- Needed: one hinge pin per toggle latch, 300,000 a year, to hold a lever on its base for good.
- It passes through four plates, each 1.5 mm thick: lever arm, base wall, base wall, lever arm. The arms' outer faces are 16 mm apart.
- The holes are 2.6 mm in the arms and 2.7 mm in the walls.
- The lever swings through 94 degrees. The arms must not be squeezed against the walls, which stand 0.3 mm inside them.
- The lever pulls across the pin with up to 325 N, shared by both sides. On each side, arm and wall are 1.8 mm apart from middle to middle.
- A wire leg swings past each end, so nothing may stand out more than 1.2 mm from the arms.
- Tools reach the ends only from outside. The plates are already zinc plated.
- Indoors, some damp.

With both ends open to tools, one rivet can span all four plates. It is cold headed from C10C, which is soft enough to be formed again at assembly, and zinc plated before it is set.

The 2.5 mm shank turns freely in the walls. Each side carries 162 N: 33 MPa in shear, and 162 × 1.8 / 1.53 = 191 MPa in bending if arm and wall are taken as point loads.

The head is 4.5 mm across and 0.7 mm high, which keeps it clear of the wire. It takes only 1.6 mm of shank wire to fill, an easy upset.

The other end has a 1.7 mm hollow, so only a 0.4 mm wall has to be rolled outwards. Set, it is 4 mm across, laps the arm's hole by 0.7 mm all round and stands out by 0.6 mm. Rolling stops at a fixed height, with 16 mm between head and tail, so the arms aren't drawn in.

The part in OpenSCAD (millimetres):

```openscad
// Rivet. As set. The head bears on z = 0, and the rolled tail on the other side of the lever.

$fn = 96;

LEVER_W = 16;
HEAD_D = 4.5;
HEAD_H = 0.7;
HEAD_RIM = 0.3;
SHANK_D = 2.5;
// hollow tail, rolled over on the right arm
HOLLOW_D = 1.7;
HOLLOW_L = 0.4;
ROLL_D = 4;

// The crown is a spherical cap, level at the axis
crown_h = HEAD_H - HEAD_RIM;
crown_r = (pow(HEAD_D / 2, 2) + pow(crown_h, 2)) / (2 * crown_h);
crown_angle = asin(HEAD_D / 2 / crown_r);

roll_r = (ROLL_D - HOLLOW_D) / 4;
roll_x = (ROLL_D + HOLLOW_D) / 4;

// Points of an arc about c, from angle a0 to a1 in n steps
function arc(c, r, a0, a1, n) =
    [for (i = [0:n]) let (a = a0 + (a1 - a0) * i / n) c + r * [sin(a), cos(a)]];

rotate_extrude()
    polygon(concat(
        arc([0, HEAD_H - crown_r], crown_r, 0, crown_angle, 12),
        [
            [HEAD_D / 2, 0],
            [SHANK_D / 2, 0],
            [SHANK_D / 2, -LEVER_W]
        ],
        arc([roll_x, -LEVER_W], roll_r, 90, 270, $fn / 2),
        [
            [HOLLOW_D / 2, HOLLOW_L - LEVER_W],
            [0, HOLLOW_L - LEVER_W]
        ]
    ));
```
